Behind the front panel of an air conditioner, mains terminals sit on the cover of the control box. Users open that panel to clean filters, so the terminals need a guard that only a tool removes.

Positions are from the centre of the guarded area, as right and up, and heights from the cover's face:
- A locating rim on the cover, 47.5 × 92.5 mm outside and 2 mm high.
- A post 16.5 mm high at 18 mm left and 5.5 mm down, with a pilot hole for a 2.9 mm screw.
- Terminals up to 15.5 mm high inside the rim.
- An opening in the casing's front, 54 × 99 mm with 5 mm corners, through which the part goes on and off.
- The shut panel leaves 21 mm above the cover.
- The cable enters from behind, through the cover.
- It must not carry a flame; 200,000 a year.

The lid is a plain box, open toward the cover: 52 × 97 mm and 18.5 mm high. It passes the casing's opening with 1 mm all round and stays under the panel.

Its walls are 2 mm thick, so the inside is 48 × 93 mm at the edge and drops over the rim with 0.25 mm to spare on each side. The rim takes any sideways push, and one screw is enough to hold the lid.

The lid's top rests on the 16.5 mm post, so tightening the screw does not bow it. The terminals keep 1 mm of air below it. There are no slots or openings apart from the 3.2 mm screw hole, since the cable comes in from behind.

Flame-retardant ABS suits the mains parts inside. With draft on every side, the lid is injection moulded in a simple two-part mould.

CAD program (OpenSCAD, mm):

```openscad
// Terminal lid. z = 0 is the cover's face, x points right and y up; the centre of the guarded area is at LID_AT, not at the origin.

$fn = 96;

DRAFT = 0.6;
SMALL_CLEAR = 3.2;
BOX_WALL = 2;
LID_AT = [4, -30.5];
LID_SIZE = [52, 97, 18.5];
LID_SCREW = [-14, -36];

eps = 0.01;

// A block with rounded corners that rises from at and narrows by draft; width lies along x.
// below carries the drafted sides on under the base.
module block(at, width, height, length, draft, radius, below = 0) {
    slope = tan(draft);
    translate([at[0], at[1], -below])
        hull()
            for (x = [-1, 1], y = [-1, 1])
                translate([x * (width / 2 - radius), y * (height / 2 - radius), 0])
                    cylinder(h = length + below,
                             r1 = radius + below * slope,
                             r2 = radius - length * slope);
}

w = LID_SIZE[0];
h = LID_SIZE[1];
depth = LID_SIZE[2];

module cavity() {
    block(LID_AT, w - 2 * BOX_WALL, h - 2 * BOX_WALL, depth - BOX_WALL, DRAFT, 3, below = eps);
}

module screw_hole() {
    translate([LID_SCREW[0], LID_SCREW[1], -eps])
        cylinder(h = depth + 2 * eps, d = SMALL_CLEAR);
}

difference() {
    block(LID_AT, w, h, depth, DRAFT, 5);
    cavity();
    screw_hole();
}
```
